One end of a tether drum turns on this stub, and a belt drives the drum through it. Distances run outward from the drum flange's outer face.

1. The drum flange is 4 mm thick, with a 30.25 mm centre hole and four holes for M6 screws on a 52 mm circle. The screws are 12 mm long and come from inside the drum.
2. A ball bearing 25 x 37 x 7 mm sits from 61 to 68 mm, in a frame plate that ends at 71 mm.
3. A pulley with a 22 mm bore, 20 mm wide, is centred at 85.5 mm. Its key is 6 x 6 x 18 mm.
4. A cover begins at 102.5 mm.
5. Loads: 14 N m of torque, 600 N of belt pull, and 270 N from the drum.
6. 150 are needed a year, for outdoor use.

I turn flange and shaft in one piece from C45, which saves a joint and keeps the drum true to its bearing. Zinc plating keeps off rust.

A 30 mm spigot centres the stub in the drum. The flange is 66 mm across and 8 mm thick, exactly what a 12 mm screw has left after the drum's 4 mm.

From there the shaft steps down outward, so bearing and pulley slide on from the end: 28 mm up to the bearing, 25 mm through it and the plate, then 22 mm for the pulley. The first step gives the bearing a 1.5 mm shoulder, the second does the same for the pulley.

Strength is no problem. Belt and drum together bend the 28 mm neck with about 27 N m, or 13 MPa. The key's seat is 3.5 mm deep; 14 N m at 11 mm radius presses it with 30 MPa. A cone eases the corner between flange and neck.

CAD program (CadQuery, mm):

```python
"""Drive stub. z runs outward from the middle of the drum; the drum flange's outer face, the brief's datum, is at z = 129."""

import cadquery as cq


def both(size, centre=0):
    return centre - size / 2, centre + size / 2


INSIDE = 190
FLANGE_T = 4
DRUM_W = 250
STUB_SCREWS = (26, 45, 360, 4)
STUB_D = 28
STUB_FLANGE = (66, 8)
STUB_PILOT = 30
DRUM_BEARING = (25, 37, 7)
BELT_Y = 214.5
PULLEY_W = 20
PULLEY_SEAT = 22

STUB_Z = DRUM_W / 2 + FLANGE_T
PULLEY_Y = both(PULLEY_W, BELT_Y)
_journal = DRUM_BEARING[0] / 2
DRIVE_STUB_PROFILE = [
    (0, STUB_Z - FLANGE_T),
    (STUB_PILOT / 2 - 0.5, STUB_Z - FLANGE_T),
    (STUB_PILOT / 2, STUB_Z - FLANGE_T + 0.5),
    (STUB_PILOT / 2, STUB_Z),
    (STUB_FLANGE[0] / 2, STUB_Z),
    (STUB_FLANGE[0] / 2, STUB_Z + STUB_FLANGE[1]),
    (STUB_D / 2 + 2, STUB_Z + STUB_FLANGE[1]),
    (STUB_D / 2, STUB_Z + STUB_FLANGE[1] + 2),
    (STUB_D / 2, INSIDE),
    (_journal, INSIDE),
    (_journal, PULLEY_Y[0] - 0.5),
    (_journal - 0.5, PULLEY_Y[0]),
    (PULLEY_SEAT / 2 - 0.01, PULLEY_Y[0]),
    (PULLEY_SEAT / 2 - 0.01, PULLEY_Y[1] - 0.5),
    (PULLEY_SEAT / 2 - 0.5, PULLEY_Y[1]),
    (0, PULLEY_Y[1]),
]
KEY = (6, 6, 18, 3.5)

stub = cq.Workplane("XZ").polyline(DRIVE_STUB_PROFILE).close().revolve(360, (0, 0), (0, 1))

screws = (
    cq.Workplane("XY", origin=(0, 0, STUB_Z))
    .polarArray(*STUB_SCREWS)
    .circle(6 / 2)
    .extrude(STUB_FLANGE[1])
)

keyway = (
    cq.Workplane("YZ", origin=(PULLEY_SEAT / 2 - KEY[3], 0, BELT_Y))
    .slot2D(KEY[2], KEY[0], 90)
    .extrude(KEY[1])
)

result = stub.cut(screws).cut(keyway)
```
